This cover is the highest point of a racing quadcopter and often the first thing to hit the ground when it flips. It protects a fragile 5.8 GHz wire aerial.

Heights are from the joint with the lower shell. That shell has a flat rim 36 mm across and, inside it, an upright lip 33.3 mm across and 1.2 mm high. The two are joined permanently. The aerial's lobes reach 13.2 mm from the axis and 7.8 mm up, and must not be touched even when the cover is pressed. The joint is 85.5 mm above the ground, and the craft has to stay under 110 mm.

The signal must pass through in all directions. In an inverted landing, take 12 N on the crown. Sun, dust and grass; no rain. Please allow for 3,000 a year.

Signal and knocks decide the material: ABS is tough and lets 5.8 GHz through. Sun makes plain ABS brittle in time, so the grade must be UV-stabilised. It is injection moulded, since a thin, even dome is what that process does well.

The cap is 36 mm across, flush with the lower rim, and 11.5 mm high, so the craft stands 97 mm tall. The wall is 1.2 mm throughout, thin for the signal and even so that it cools without sinks. Inside, the crown is 10.3 mm up and leaves 2.5 mm above the lobes for it to give under a blow.

The shoulder has an 8.5 mm radius. It turns a hit on the edge into a glancing one and stiffens the crown, which is flat for 19 mm across and takes a flat hit squarely. The sides have 2° of draft, so the cap leaves its mould without side actions.

At the joint the inside is 33.6 mm across. That slips over the 33.3 mm lip with 0.15 mm all round, room for a film of glue.

The model, in CadQuery:

```python
"""Antenna cap."""

import math
import cadquery as cq

DOME_D, DOME_H, DOME_R, SHELL_WALL, SHELL_DRAFT = 36, 11.5, 8.5, 1.2, 2


def dome(inset):
    radius, height = DOME_D / 2 - inset, DOME_H - inset
    top_radius = radius - height * math.tan(math.radians(SHELL_DRAFT))
    return (
        cq.Workplane("XZ")
        .polyline([(0, 0), (radius, 0), (top_radius, height), (0, height)])
        .close()
        .revolve(360, (0, 0, 0), (0, 1, 0))
        .faces(">Z")
        .edges()
        .fillet(DOME_R - inset)
    )


cap = dome(0).cut(dome(SHELL_WALL))

result = cap
```
